When an outdoor terminal box has no neighbour at its left, seen from behind, this cap closes the opening where four live bars end, 2.5 mm beyond the cap's seat and up to 146 mm above and below the middle; they need 13 mm of air to its steel. From the opening's middle (up, forward), it presses on a 436 x 116 mm seal and goes over 1/4-20 studs at (205, 42), (205, -42) and (-205, 0), which stand 16 mm out of the seat and take nuts with 12.7 mm washers from outside. Inside it carries an insulating sheet, 330 x 68 x 1 mm, with a 3.2 mm push rivet at (-83, -16); 3,000 are made a year.

Air to the bars decides the depth. At 16.5 mm inside, the bars' ends are 14 mm from the steel; at 15 mm they would be too close. A flat plate is out for the same reason, so I draw a shallow pan from 1.5 mm galvanised DX51D, in one piece without seams for the rain to find.

The flange matches the seal, 436 x 116 mm. The pan is 390 x 92 mm at its foot, which leaves room at the ends for the nuts' washers. Its end walls slope by 23 degrees and its sides by 4. Corners of 20 mm, an 8 mm edge and a 4 mm root let the sheet flow in the die, and the floor still has a flat area for the insulating sheet. The 7.1 mm stud holes and the 3.3 mm rivet hole are pierced after drawing, so they stay round. Powder coat covers it.

The part in CadQuery (millimetres):

```python
"""Shallow cap."""

from math import radians, tan
import cadquery as cq

SHEET = 1.5
CLEAR_14 = 7.1
FLANGE, FLANGE_R = (436, 116), 3
GANG = [(205, -42), (205, 42), (-205, 0)]  # ganging screws: up and across from the window's middle
PAN, END_SLOPE, SIDE_SLOPE = (390, 92), 23, 4
PAN_CORNER, PAN_EDGE, PAN_ROOT = 20, 8, 4
CAP_DEPTH = {1: 45, -1: 16.5}  # right and left
PIN_HOLE = 3.3
PIN_UP = 83
PIN_Y = -16


def cap_form(depth, inset):
    """All that lies under a cap's outer face, or `inset` below that face."""
    foot = SHEET - inset

    def wedge(plane, size, slope):
        low = size / 2 - inset * tan(radians(45 - slope / 2))
        high = low - depth * tan(radians(slope))
        return (
            cq.Workplane(plane)
            .polyline([(-low, foot), (low, foot), (high, foot + depth), (-high, foot + depth)])
            .close()
            .extrude(PAN[0], both=True)
        )

    form = wedge("XZ", PAN[0], END_SLOPE).intersect(wedge("YZ", PAN[1], SIDE_SLOPE))
    form = form.edges("not #Z").fillet(PAN_CORNER - inset)
    form = form.edges(">Z").fillet(PAN_EDGE - inset)
    base = cq.Workplane("XY", origin=(0, 0, foot - 20)).box(
        FLANGE[0] + 80, FLANGE[1] + 80, 20, centered=(True, True, False)
    )
    root = cq.selectors.BoxSelector(
        (-PAN[0] / 2 - 1, -PAN[1] / 2 - 1, foot - 0.1),
        (PAN[0] / 2 + 1, PAN[1] / 2 + 1, foot + 0.1),
    )
    return form.union(base).edges(root).fillet(PAN_ROOT + inset)


side = -1

depth = CAP_DEPTH[side]
cap = (
    cq.Workplane("XY")
    .rect(*FLANGE)
    .extrude(depth + SHEET)
    .edges("|Z")
    .fillet(FLANGE_R)
)
holes = (
    cq.Workplane("XY")
    .pushPoints(GANG)
    .circle(CLEAR_14 / 2)
    .extrude(depth + SHEET)
    .pushPoints([(side * PIN_UP, PIN_Y)])
    .circle(PIN_HOLE / 2)
    .extrude(depth + SHEET)
)
cap = cap.cut(holes).intersect(cap_form(depth, 0)).cut(cap_form(depth, SHEET))

result = cap
```
